A robot mower's round tower holds the satellite antenna, and this part is its translucent outer wall and the antenna room's watertight floor. With heights from its top face and places from its axis, a cover ring lies on that face out to radius 117 mm; a 148 mm board sits 1 mm above it on screws at radius 64 mm (-30, 105 and 210°), its 4.2 mm socket hanging at (0, 45) over a 26 mm cable window, which a foam ring seals from below at -9.5 mm; and four hollow housing posts carry it at -3.5 mm, radius 88 mm (-15, 55, 125 and 195°), 50 N each. A screw with a sealing washer under its head rises through each post, the wall and the cover into the trim above; two more at the same radius, at 240 and 300°, hold the cover outboard of the housing. The opening round it has radius 118.5 mm at the top, widening by 1.5° downward; the wall hides the housing to -135 mm outboard but ends at -40.5 mm inboard of y = -68 mm, carries a touch foil whose lead enters at (0, -62) through a sealing grommet in an 8 mm hole, and takes sun, rain and knocks, 60,000 a year.

The wall must pass light, let a foil sense a hand through it and take knocks. Polycarbonate does all three; outdoors it needs a UV-stabilised grade. It is moulded in a polished tool with 3.5 mm walls. The 1.5° of draft follows the opening: radius 117 mm at the top, 120.5 mm at the foot.

The middle of the top is sunk 6 mm to make the antenna's room. The board's socket reaches down to -3.2 mm, so it ends 2.8 mm above the window's edge. Three bosses lift the board to its height.

A groove 1.6 mm deep round the room takes a 2 mm O-ring, squeezed by 20 % under the cover. The screws at radius 88 mm pass outside it, so their holes do not open into the room. Four of them lead down the hollow posts into the housing, which the window joins to the room; the sealing washers under those screws' heads keep the water out there. Two 5 mm drains near the rim let out water that creeps under the cover.

Only the outboard side has the full skirt. Elsewhere the wall stops 40.5 mm below the top, over the housing.

CAD program (CadQuery, mm):

```python
"""Tower wall. Its top is sunk, and is the floor of the antenna's room.

z runs up the tower's axis from the ground, so the top face is at z = 234.5.
TOWER is the axis's place on the mower (x forward, y left), and TOWER_SKIRT is a y on the mower.
"""

import math
import cadquery as cq

WALL = 3.5                  # of the large mouldings
DRAFT = 1.5
SLOPE = math.tan(math.radians(DRAFT))
LARGE = (9, 3.3, 4.6)       # 4.2 mm thread-forming screws: boss, pilot, clearance hole
SMALL = (6.2, 2.3, 3.3)     # the same for 2.9 mm screws
SMALL_HARD = 2.5            # their pilot in polycarbonate
GROMMET_HOLE = 8
RING_GROOVE = (2.7, 1.6)    # for 2 mm O-rings: width, depth
TOWER = (215, -84)
TOWER_R, TOWER_TOP, TOWER_FOOT, TOWER_SILL, TOWER_SKIRT = 117, 234.5, 99, 194, -152
TOWER_SCREW_R, TOWER_SCREWS, SKIRT_SCREWS = 88, (-15, 55, 125, 195), (240, 300)
ANTENNA_Z = 235.5
ANTENNA_SCREW_R = 64
ANTENNA_SCREWS = (-30, 105, 210)
POD_R = 76.5
POD_FLOOR = 225
POD_RING = 159
DRAINS = (108, (215, 325))
POD_WINDOW = 26
TOUCH_HOLE = (0, -62)
TOWER_SOCKETS = {"main": (0, 45), "touch": (0, -48)}


def polar(r, angle):
    return r * math.cos(math.radians(angle)), r * math.sin(math.radians(angle))


def outline(points):
    """A closed sketch; a third number rounds that corner."""
    corners = [p[:2] for p in points]
    sketch = cq.Sketch().polygon(corners + corners[:1])
    for p in points:
        if len(p) > 2:
            corner = cq.selectors.NearestToPointSelector((p[0], p[1], 0))
            sketch = sketch.reset().vertices(corner).fillet(p[2])
    return sketch.reset()


def turned(points):
    """Half a section (radius, height), revolved about z."""
    return cq.Workplane("XZ").placeSketch(outline(points)).revolve(360, (0, 0, 0), (0, 1, 0))


def cones(places, z0, z1, d0, d1):
    """Upright cones from z0 up to z1 at each place."""
    cone = cq.Solid.makeCone(d0 / 2, d1 / 2, z1 - z0)
    return cq.Workplane("XY", origin=(0, 0, z0)).pushPoints(places).eachpoint(lambda loc: cone.moved(loc), True)


def bosses(places, tip, root, d):
    """Round bosses, d across at the tip, with a degree of draft."""
    return cones(places, root, tip, d + (tip - root) * 0.035, d)


def pilots(places, mouth, end, d):
    """Cored blind holes, d across at the mouth, with half a degree of draft."""
    return cones(places, end, mouth, d - (mouth - end) * 0.018, d)


def holes(places, z0, z1, d):
    return cq.Workplane("XY", origin=(0, 0, z0)).pushPoints(places).circle(d / 2).extrude(z1 - z0)


def ring_groove(bore, face):
    """The groove of an O-ring about z, sunk in a face that looks up."""
    (width, depth), r = RING_GROOVE, bore / 2 - 0.3
    return turned([(r, face + 0.1), (r + 0.05, face - depth), (r + width - 0.05, face - depth), (r + width, face + 0.1)])


def tower_r(z):
    return TOWER_R + (TOWER_TOP - z) * SLOPE


def tower_sill():
    """Inboard of its skirt the wall ends over the chassis."""
    skirt = TOWER_SKIRT - TOWER[1]
    return outline([(skirt - 2, TOWER_FOOT - 1), (160, TOWER_FOOT - 1), (160, TOWER_SILL), (skirt + 2, TOWER_SILL, 6)])


under, floor = TOWER_TOP - WALL, POD_FLOOR + WALL
antenna = [polar(ANTENNA_SCREW_R, a) for a in ANTENNA_SCREWS]
tower_screws = [polar(TOWER_SCREW_R, a) for a in TOWER_SCREWS + SKIRT_SCREWS]
drains = [polar(DRAINS[0], a) for a in DRAINS[1]]

wall = turned([
    (tower_r(TOWER_FOOT) - WALL, TOWER_FOOT), (tower_r(TOWER_FOOT), TOWER_FOOT), (TOWER_R, TOWER_TOP),
    (POD_R + 0.2, TOWER_TOP), (POD_R, floor, 1), (0, floor),
    (0, POD_FLOOR), (POD_R + 3.1, POD_FLOOR, 2), (POD_R + 3.3, under), (tower_r(under) - WALL, under, 1.5),
])
result = (
    wall
    .cut(cq.Workplane("YZ").placeSketch(tower_sill()).extrude(130, both=True))
    .cut(ring_groove(POD_RING, TOWER_TOP))
    .union(bosses(antenna, ANTENNA_Z, floor - 1, SMALL[0]))
    .cut(pilots(antenna, ANTENNA_Z, floor - 1.6, SMALL_HARD))
    .cut(holes([TOUCH_HOLE], POD_FLOOR - 1, floor + 1, GROMMET_HOLE))
    .cut(holes([TOWER_SOCKETS["main"]], POD_FLOOR - 1, floor + 1, POD_WINDOW))
    .cut(holes(tower_screws, under - 1, TOWER_TOP + 1, LARGE[2]))
    .cut(holes(drains, under - 1, TOWER_TOP + 1, 5))
)
```
